This part closes the foot of the hollow right-hand wall of an air shower and ties it to the base; 250 are needed a year. Measure u from the cabin's wall face into the wall, v from mid-length, and heights from the part's underside. The wall's skins have inner faces at u = 224 and v = ±749, and a 2 mm double seam reaches in to u = 205 at v = 0. Their returns, 1 mm thick, lie at u = 0 from v = ±680 outward; upright seats for the wall panels lie at u = 12, from v = ±651 to ±681. The lowest panel bears at u = 12, its gasket covers heights 20 to 29, and its hooks rest at height 30. M6 threads in the base lie at u = 42 and 203, v = ±360 and ±630, and M10 floor anchors at u = 42, v = ±550. The wall must slide 3 mm either way along u before it is tightened. The skins stand on the base and carry the weight above.

The pan only ties the skins together and holds them down, so 1 mm DC01 is enough. It is laser cut, folded, welded in and powder coated with the wall. Flanges 20 high along the back and ends give the welds their lap, and a slot lets the skins' seam pass. Two tongues run forward to the returns, so the corners beside the door frames are closed too.

The front flange is the panel's seat. It stands at u = 12, in line with the upright seats, and is 30 high: that backs the gasket up to 29 and puts the hooks at their level. It stops 0.2 short of each upright.

All ten fixing holes are slots along u with 6 mm between their end centres, which gives the ±3. Those for M6 are 7.6 wide, which leaves some play along v as well; those for the anchors are 12.

The part in CadQuery (millimetres):

```python
"""Case pan."""

import cadquery as cq

WIDTH = 1240
DEPTH = 1500
AISLE = 790
CASE, HALF = (WIDTH - AISLE) / 2, DEPTH / 2
SKIN_R = 2.5  # inside the upright folds of the cases
T, TAB = 1.0, 20  # sheet of the cases and the lining, and its welding flanges
PLAY = 0.2  # between sheet edges that meet; sealed with silicone
FRAME_D = 70
REBATE = 12
POST = 30
SILL = 30
WALL_V = HALF - FRAME_D
POST_V = WALL_V + T
OPEN_V = POST_V - POST
BASE_BOLTS = [(u, v) for u in (42, 203) for v in (-630, -360, 360, 630)]
ANCHORS = [(42, -550), (42, 550)]
CASE_SLIP = 3
CLEAR = {3: 3.4, 4: 4.5, 5: 5.5, 6: 6.6, 8: 9, 10: 12}
Z = cq.Vector(0, 0, 1)


def block(xs, ys, zs):
    """A box between the limits."""
    size = [abs(b - a) for a, b in (xs, ys, zs)]
    return cq.Workplane(origin=(min(xs), min(ys), min(zs))).box(*size, centered=False)


def flange(a, b, height, t=T):
    """A flange folded up from a plate on z = 0. Its outer face runs from a to b, with the plate on the left."""
    a, b = cq.Vector(*a), cq.Vector(*b)
    along = (b - a).normalized()
    side = cq.Plane(origin=b, xDir=along.cross(Z), normal=along * -1)
    return (
        cq.Workplane(side)
        .moveTo(-3 * t, 0)
        .lineTo(-2 * t, 0)
        .tangentArcPoint((0, 2 * t), relative=False)
        .lineTo(0, height)
        .lineTo(-t, height)
        .lineTo(-t, 2 * t)
        .tangentArcPoint((-2 * t, t), relative=False)
        .lineTo(-3 * t, t)
        .close()
        .extrude((b - a).Length)
    )


def shelf(front, ears):
    """A plate across a side case from u = front, with flanges to the skins, a slot for their seam, and from v = ears a tongue to each return.
    The reliefs in its corners are welded shut."""
    back, end, bend, seam = CASE - T, HALF - T, SKIN_R, T + SKIN_R
    plate = block((front, back - bend), (bend - end, end - bend), (0, T)).cut(
        block((CASE - TAB - PLAY, CASE), (-T - PLAY, T + PLAY), (0, T))
    )
    for s in (1, -1):
        plate = plate.union(block((T + PLAY, front), (s * ears, s * (end - bend)), (0, T)))
    return (
        plate
        .union(flange((back, bend - end), (back, -seam), TAB))
        .union(flange((back, seam), (back, end - bend), TAB))
        .union(flange((back - bend, end), (T + bend, end), TAB))
        .union(flange((T + bend, -end), (back - bend, -end), TAB))
    )


def deck(rail):
    """A shelf whose front flange is the rail that seats the wall panels."""
    return shelf(REBATE + 2 * T, POST_V + 2 * PLAY).union(
        flange((REBATE, OPEN_V - PLAY), (REBATE, PLAY - OPEN_V), rail)
    )


pan = deck(SILL)
for d, spots in ((CLEAR[6] + 1, BASE_BOLTS), (CLEAR[10], ANCHORS)):
    pan = pan.cut(cq.Workplane().pushPoints(spots).slot2D(2 * CASE_SLIP + d, d).extrude(T))

result = pan
```
